The battery of a small robot lies across its idler end, and this part holds it there. Datum: idler axis and centre line. Axis u runs toward the plate at 61 degrees to it; v is square to u, toward the drive end.

The pack is 68 mm long, 37.4 mm along u and 19 mm thick, with round edges, centred at u 18.5, v -13.2. Its drive-end face rests on two arms. Two 4.8 mm cross axles pass at v -28.5, u 2.7 and 34.7. Side beams start 36.1 mm from the centre line and hold by 4.8 mm snap pins at u 10.7 and 26.7.

The plate's underside is 41.9 mm from the idler axis. The plate is 2 mm thick and here 44 mm wide, and it ends 13.7 mm toward the drive end from that axis. Screws of 2.9 mm come up through your part and then the plate, 25.2 mm toward the drive end and ±6 mm across. At ±16 mm across, 7 mm washers sit under the plate, 20.7 and 31.7 mm toward the drive end. With its pack, the body weighs about 170 g; allow three times that. Ten a year.

The arms already hold one face of the pack, so the cradle only cups the other, with 1.3 mm walls and 0.6 mm of play. Recesses at both ends take foam strips, which press the pack against the arms and stop it rattling.

Two rails under the bed carry 4.9 mm holes at 8 mm pitch for the axles and snap pins. The pins' lips spring into 6.4 mm recesses. The pins' holes are drilled to size after printing, because a snap fit needs a true hole.

A tail 45 mm wide and 2.5 mm thick reaches under the plate to the two screws. Slots 8.4 mm wide clear the washers. Three times 170 g is 5 N. The tail is worst off when this pulls it away from the plate, as when the robot lies on its back: it then hangs from its screws, 27.8 mm from the pack's middle, and bends there with 139 N mm. Slots and screw holes leave 16.8 mm of its width, or 17.5 mm³, so the stress is about 8 MPa; printed PA12 breaks at some 45 MPa.

Bed, sloping rails and flat tail make one piece in PA12 powder printing, with no mould and no joints.

CAD program (build123d, mm):

```python
"""Cradle. The pack's bed on two rails. Its tail is screwed under the plate, with a curved wing on each side.

The origin is on the centre line, under the drive axis and 24 mm below the plate's underside; +y is toward the drive end, +z from the tail to the plate.
The idler axis is at y -92.7, z 65.8. SIDE_VIEW has its origin there, and its axes are u and v.
"""

from math import cos, radians, sin
from build123d import *

M3_CLEAR = 3.4
WASHER_D = 7
COVER_H = 24
SHEET = 2
PLATE_TOP = COVER_H + SHEET
ARM_SCREW_Y, CRADLE_SCREWS = (-61, -72), [(-6, -67.5), (6, -67.5)]
SHAFT_H = 15  # height of the drive axis above the plate
AXIS_Z = PLATE_TOP + SHAFT_H
WHEELBASE = 96
TRACK_TILT = 15
IDLER_Y = -WHEELBASE * cos(radians(TRACK_TILT))
IDLER_Z = AXIS_Z + WHEELBASE * sin(radians(TRACK_TILT))
PITCH, BEAM_W, BEAM_H, BEAM_HOLE, RECESS_D, RECESS_H, KNEE_R = 8, 7.8, 7.4, 4.9, 6.2, 0.8, 3
ARM_X = 2 * PITCH
RAIL_X = 4 * PITCH
ARM_RISE = 61
ARM_BEND = 53
SLOPE = Vector(0, cos(radians(ARM_RISE)), -sin(radians(ARM_RISE)))
SIDE_VIEW = Plane((0, IDLER_Y, IDLER_Z), x_dir=SLOPE, z_dir=(1, 0, 0))


def polar(length, angle):
    return Vector(length * cos(radians(angle)), length * sin(radians(angle)))


KNEE = Vector(-PITCH, 0)
TIP = KNEE - polar(2 * PITCH, ARM_BEND)
HANG, HANG_ANGLE = 20, -52  # from the arms' tips to the side beams, hole to hole
LINK = TIP + polar(HANG, HANG_ANGLE)
RAIL_HOLES = [LINK + Vector(k * PITCH, 0) for k in range(1, 6)]
BODY_AXLES, BODY_PINS = RAIL_HOLES[::4], RAIL_HOLES[1::2]
CELL_D = 18.4
SLEEVE_T = 0.3
PACK_L = 68
PACK_PLAY = 0.6
PACK_T = CELL_D + 2 * SLEEVE_T
PACK = Vector(18.5, -BEAM_H / 2 - PACK_T / 2)
PAD_L, PAD_W, PAD_T, PAD_SQUEEZE, PAD_X = 24, 4, 3, 1, 31.3  # two foam strips press it against the arms
PAD = PACK - Vector(0, PACK_T / 2 + PAD_T / 2 - PAD_SQUEEZE)
CRADLE_WALL, CRADLE_LIP, CRADLE_FLOOR_FROM, CHEEK_X = 1.3, 3, 10, 22
CRADLE_HALF = RAIL_X + BEAM_W / 2
TAIL_T, TAIL_HALF, TAIL_END = 2.5, 22.5, -63.5
WING = [(-84, 23), (-77, 28), (-67, 29.5)]
SIDES = (-1, 1)


def beam_outline(*corners):
    """The side of a beam that runs through these hole centres."""
    with BuildSketch() as side:
        for a, b in zip(corners, corners[1:]):
            SlotCenterPoint((a + b) / 2, b, BEAM_H)
        if bends := corners[1:-1]:
            fillet([v for v in side.vertices() if any(BEAM_H / 2 + 0.1 < (Vector(v) - c).length < BEAM_H * 0.6 for c in bends)], KNEE_R)
    return side.sketch


def pack_section(thickness):
    with BuildSketch() as section:
        SlotCenterToCenter(CELL_D, thickness)
    return section.sketch


bed = PACK_T + 2 * PACK_PLAY
outside = bed + 2 * CRADLE_WALL
rail_top, lip = LINK.Y + BEAM_H / 2, PACK.Y - CRADLE_LIP
with BuildPart() as cradle:
    # floor and the two cheeks that cup the pack
    with BuildSketch(SIDE_VIEW):
        add(Pos(PACK) * pack_section(outside))
        with Locations((CRADLE_FLOOR_FROM, lip)):
            Rectangle(2 * outside, outside, align=(Align.MIN, Align.MAX), mode=Mode.INTERSECT)
    extrude(amount=CRADLE_HALF, both=True)
    with BuildSketch(SIDE_VIEW.offset(CHEEK_X), SIDE_VIEW.offset(-CRADLE_HALF)):
        add(Pos(PACK) * pack_section(outside))
        with Locations((PACK.X, lip)):
            Rectangle(2 * outside, outside, align=(Align.CENTER, Align.MAX), mode=Mode.INTERSECT)
    extrude(amount=CRADLE_HALF - CHEEK_X)
    # rails
    with BuildSketch(*[SIDE_VIEW.offset(k * RAIL_X) for k in SIDES]):
        add(beam_outline(*BODY_AXLES))
        with Locations((RAIL_HOLES[2].X, rail_top)):
            Rectangle(4 * PITCH, BEAM_H)
    extrude(amount=BEAM_W / 2, both=True)
    # tail and wings
    heel = SIDE_VIEW.from_local_coords(PACK + Vector(CELL_D / 2, 0)).Y
    with BuildSketch(Plane.YZ):
        Polygon((heel - 3, COVER_H - TAIL_T), (TAIL_END, COVER_H - TAIL_T), (TAIL_END, COVER_H), (WING[0][0], COVER_H), (WING[0][0], COVER_H + 4), (heel - 3, COVER_H + 4), align=None)
    extrude(amount=TAIL_HALF, both=True)
    with BuildSketch(Plane.YZ.offset(TAIL_HALF), Plane.YZ.offset(-CRADLE_HALF)):
        with BuildLine():
            ThreePointArc(*WING)
            ThreePointArc(*[(y + 1, z - TAIL_T + 1) for y, z in WING[:2]], (WING[2][0], WING[2][1] - 2))
            Line(WING[2], (WING[2][0], WING[2][1] - 2))
            Polyline(WING[0], (WING[0][0], COVER_H + 4), (heel - 3, COVER_H + 4), (heel - 3, COVER_H - TAIL_T), (WING[0][0] + 1, WING[0][1] - TAIL_T + 1))
        make_face()
    extrude(amount=CRADLE_HALF - TAIL_HALF)
    with BuildSketch():
        for k in SIDES:
            corner = [(k * CRADLE_HALF, WING[1][0]), (k * CRADLE_HALF, TAIL_END), (k * (CRADLE_HALF - 4.5), TAIL_END)]
            Polygon(*corner[::k], align=None)
    extrude(amount=AXIS_Z, mode=Mode.SUBTRACT)
    # the pack's room, the seats of its pads, and the holes
    extrude(SIDE_VIEW * Pos(PACK) * pack_section(bed), PACK_L / 2 + PACK_PLAY, both=True, mode=Mode.SUBTRACT)
    with Locations(*[SIDE_VIEW.location * Pos(PAD.X, PAD.Y, k * PAD_X) for k in SIDES]):
        Box(PAD_L + 0.4, PAD_T, PAD_W + 0.4, mode=Mode.SUBTRACT)
    with BuildSketch():
        for k in SIDES:
            SlotCenterPoint((k * ARM_X, ARM_SCREW_Y[0]), (k * ARM_X, ARM_SCREW_Y[1]), WASHER_D + 1.4)
    extrude(amount=COVER_H, mode=Mode.SUBTRACT)
    for hole in RAIL_HOLES:
        with Locations(SIDE_VIEW.location * Pos(hole)):
            Cylinder(BEAM_HOLE / 2, 2 * CRADLE_HALF, mode=Mode.SUBTRACT)
            if hole in BODY_PINS:
                with Locations(*[(0, 0, k * (RAIL_X + j * BEAM_W / 2)) for k in SIDES for j in SIDES]):
                    Cylinder(RECESS_D / 2 + 0.1, 2 * (RECESS_H + 0.2), mode=Mode.SUBTRACT)
    with Locations(*[(x, y, COVER_H) for x, y in CRADLE_SCREWS]):
        Cylinder(M3_CLEAR / 2, 2 * TAIL_T, mode=Mode.SUBTRACT)

result = cradle.part
```
